Your part is the driven half of a slip coupling in a toy's gearbox, together with the pinion that it turns. It should let go near 25 mN m in both directions (15 to 50 will do), click round without damage, and take up the drive again.

Zero is the bearing pad at the bottom of the acetal cup that drives it.

- **Cup:** 7.7 mm inside radius, open at 2 mm, its web 0.1 mm below the pad. Twelve notches reach a radius of 8.2 mm, with flanks at 30° to the direction of slip.
- **Pin:** fixed, 2 mm steel, through both.
- **Driven gear:** 42 teeth, module 0.5, 20°, shift −0.35, on an axis 13.5 mm away, from 3.2 to 6.2 mm. Ratio 3.5.
- **Gearbox wall:** at 7.7 mm.

It is greased once. 200,000 toys a year, one in each.

The spring can be part of the gear, because acetal bends repeatedly and runs well on itself. One moulding then holds pinion, arms and nubs.

Two spokes from an 8 mm hub carry four curved arms, 1.1 mm thick and 2 mm high. Each ends in a 2 mm nub on a 7.05 mm radius. The nubs in each pair are 30° apart, one notch pitch, so all four seat unbent. The arms mirror each other, which makes slip alike both ways.

A passing nub bends its arm 8.05 − 7.7 = 0.35 mm. That takes about 2 N and bends the arm's root to about 29 MPa, well under acetal's yield. The torque peaks on the flanks at about 26 mN m.

The pinion has 12 teeth with a shift of +0.35. It is 4.8 mm long, from 2 to 6.8 mm, and covers the driven gear. A short hub leaves 0.6 mm to the wall. The bore is 2.2 mm.

The part in CadQuery (millimetres):

```python
"""Clutch pinion. Two spokes carry four curved arms, so that it slips alike both ways. At rest the arms are not bent."""

import math
import cadquery as cq

SIDES = (1, -1)
DRAFT = 1
PLAY = 0.2
LEAD_IN = 0.3
MODULE, PRESSURE_ANGLE, SHIFT, TOOTH_PLAY = 0.5, 20, 0.35, 0.05
PINION_TEETH = 12
CASE_Y1 = 13.5
SECOND_Y = 4.8
GEAR_WIDE = 3
PINION_WIDE = 4.8
GEAR_HUB_D = 4.2
GEAR_PIN_D = 2
GATE_ROOM = 0.6
CLUTCH_HIGH = 2
CLUTCH_HUB_D = 8
CLUTCH_SPOKE = 2.4
ARM_R = 7.05
ARM_T = 1.1
NUB_D = 2
NOTCHES = 12


def slope(degrees):
    return math.tan(math.radians(degrees))


def turned(*corners):
    """A solid of revolution about z, from the corners (radius, z) of its section."""
    return cq.Workplane("XZ").polyline(corners).close().revolve(360, (0, 0, 0), (0, 1, 0))


def post(d, long, draft=DRAFT):
    """d across at its free end, on z = 0, and growing toward its root."""
    return turned((0, 0), (d / 2, 0), (d / 2 + long * slope(draft), long), (0, long))


def teeth(plane, count, shift):
    """An involute outline; a wheel has a tooth on x, a pinion a gap."""
    angle, pitch = math.radians(PRESSURE_ANGLE), MODULE * count / 2
    base, root, tip = pitch * math.cos(angle), pitch - MODULE * (1.25 - shift), pitch + MODULE * (1 + shift)
    involute = lambda a: math.tan(a) - a
    thick = MODULE * (math.pi / 2 + 2 * shift * math.tan(angle)) - TOOTH_PLAY
    half = lambda r: thick / 2 / pitch + involute(angle) - involute(math.acos(min(base / r, 1)))
    polar = lambda r, a: (r * math.cos(a), r * math.sin(a))
    step = 2 * math.pi / count
    first = step / 2 * (shift > 0)
    middle = (base + tip) / 2

    outline = plane.moveTo(*polar(root, first - half(root)))
    for i in range(count):
        at = first + i * step
        spot = lambda r, side: polar(r, at + side * half(r))
        outline = (
            outline.lineTo(*spot(base, -1))
            .threePointArc(spot(middle, -1), spot(tip, -1))
            .lineTo(*spot(tip, 1))
            .threePointArc(spot(middle, 1), spot(base, 1))
            .lineTo(*spot(root, 1))
            .threePointArc(polar(root, at + step / 2), polar(root, at + step - half(root)))
        )
    return outline.close()


def gear_bore(high, d):
    return turned((0, 0), (d / 2 + LEAD_IN, 0), (d / 2, LEAD_IN), (d / 2, high), (0, high))


def gear_hub(root, long):
    """It spaces a gear from the case's wall."""
    return post(GEAR_HUB_D, long).rotate((0, 0, 0), (1, 0, 0), 180).translate((0, 0, root + long))


CLUTCH_Y = SECOND_Y + GEAR_WIDE - CLUTCH_HIGH

top, apart = CLUTCH_HIGH + PINION_WIDE, 180 / NOTCHES
high = CASE_Y1 - GATE_ROOM - CLUTCH_Y

gear = (
    cq.Workplane("XY")
    .circle(ARM_R)
    .circle(ARM_R - ARM_T)
    .extrude(CLUTCH_HIGH)
    .cut(
        cq.Workplane("XY")
        .rect(2 * ARM_R * math.sin(math.radians(apart)), 3 * ARM_R)
        .extrude(CLUTCH_HIGH)
    )
    .union(cq.Workplane("XY").circle(CLUTCH_HUB_D / 2).extrude(CLUTCH_HIGH))
    .union(cq.Workplane("XY").rect(2 * ARM_R - ARM_T, CLUTCH_SPOKE).extrude(CLUTCH_HIGH))
)
for side in SIDES:
    gear = gear.union(
        cq.Workplane("XY")
        .polarArray(ARM_R, 90 + side * apart, 360, 2)
        .circle(NUB_D / 2)
        .extrude(CLUTCH_HIGH)
    )
pinion = teeth(cq.Workplane("XY", origin=(0, 0, CLUTCH_HIGH)), PINION_TEETH, SHIFT).extrude(PINION_WIDE)

result = (
    gear.union(pinion)
    .union(gear_hub(top, high - top))
    .cut(gear_bore(high, GEAR_PIN_D + PLAY))
)
```
